- Holds a 560 mm microfibre strip across the back of a floor scrubber, ahead of the squeegee.
- Datum: the middle of the bar in plan; x rearward, heights over the floor.
- Above: two spacers end at 58 mm, at y = ±72, with M6 screws that run on up into a swinging arm.
- Below: the strip's back lies at 33 mm, held by M5 knobs from above at y = ±262.
- The arm swings 12° each way about a point at x = -130.
- Room in front: castors sweep circles of 41 mm radius about x = -68, y = ±68, and don't swing with the arm. A shaft under the arm, which does swing with it, ends at x = -15, y = 0, 52 mm up.
- Room behind: the squeegee's inner face, an arc of 393 mm radius about x = -260. Its castors, which swing with the arm, sweep circles of 36 mm radius about x = 50, y = ±160.
- Load: 690 N rearward at one end, if the strip catches and the machine pushes on.
- Detergent and water; 2,000 a year.

Spacers and strip leave exactly 25 mm of height, and a stock square tube of 25 × 25 × 3 mm fills it. In 6063-T6 it is sawn, drilled and painted, with no tooling.

The depth is as tight. At full swing the front face passes the castors' circles with about 2 mm to spare; a 30 mm tube would touch them. The shaft ends 2.5 mm ahead of that face, and the squeegee's castors pass at least 1.5 mm behind the tube. At 560 mm long, the rear corners stay about 2 mm inside the squeegee's arc.

If an end catches, the tube bends at the spacer, 208 mm inboard: 690 × 208 / 1,700 mm³ = 84 MPa, about half the yield strength.

The M6 screws go in from below. An 11 mm hole in the lower wall lets the head through, and it bears inside on the upper wall round a 6.6 mm hole. So the underside stays flat for the strip. The knobs pass straight through in 5.5 mm holes.

The part in build123d (millimetres):

```python
"""Mop bar, drawn about its own middle, which lies 45.5 over the floor."""

import math
from build123d import *

UP = (0, 0, 1)
DOWN = (0, 0, -1)
LEFT = (0, -1, 0)


def tan(a):
    return math.tan(math.radians(a))


def side_plane(y):
    """Sketches in x and z; the normal points to the robot's left, -y."""
    return Plane((0, y, 0), (1, 0, 0), (0, -1, 0))


def peg(start, way, d, length, draft=0.0):
    """A round boss or hole from start along way; it widens by the draft as it goes."""
    plane = Plane(start, z_dir=way)
    return Solid.make_cone(d / 2, d / 2 + length * tan(draft), length, plane) if draft else Solid.make_cylinder(d / 2, length, plane)


def pairs(*points):
    """Each point on the left and on the right."""
    return [(p[0], side * p[1], *p[2:]) for p in points for side in (-1, 1)]


def drill(points, way, d, depth):
    """Holes in the piece in hand, from each point along way."""
    add([peg(p, way, d, depth) for p in points], mode=Mode.SUBTRACT)


ARM_Z, ARM_T = 80, 8
BAR_X, BAR_HALF, BAR, BAR_Z = 150, 280, 25, 33
BAR_SCREWS, MOP_SCREWS = pairs((BAR_X, 72, ARM_Z + ARM_T)), pairs((BAR_X, 262, BAR_Z + BAR))

with BuildPart() as bar:
    with BuildSketch(side_plane(BAR_HALF)):
        RectangleRounded(BAR, BAR, 1)
        Rectangle(BAR - 6, BAR - 6, mode=Mode.SUBTRACT)
    extrude(amount=2 * BAR_HALF, dir=LEFT)
    drill([(0, y, BAR / 2) for _, y, _ in BAR_SCREWS], DOWN, 6.6, 3)
    drill([(0, y, -BAR / 2) for _, y, _ in BAR_SCREWS], UP, 11, 3)
    drill([(0, y, BAR / 2) for _, y, _ in MOP_SCREWS], DOWN, 5.5, BAR)

result = bar.part
```
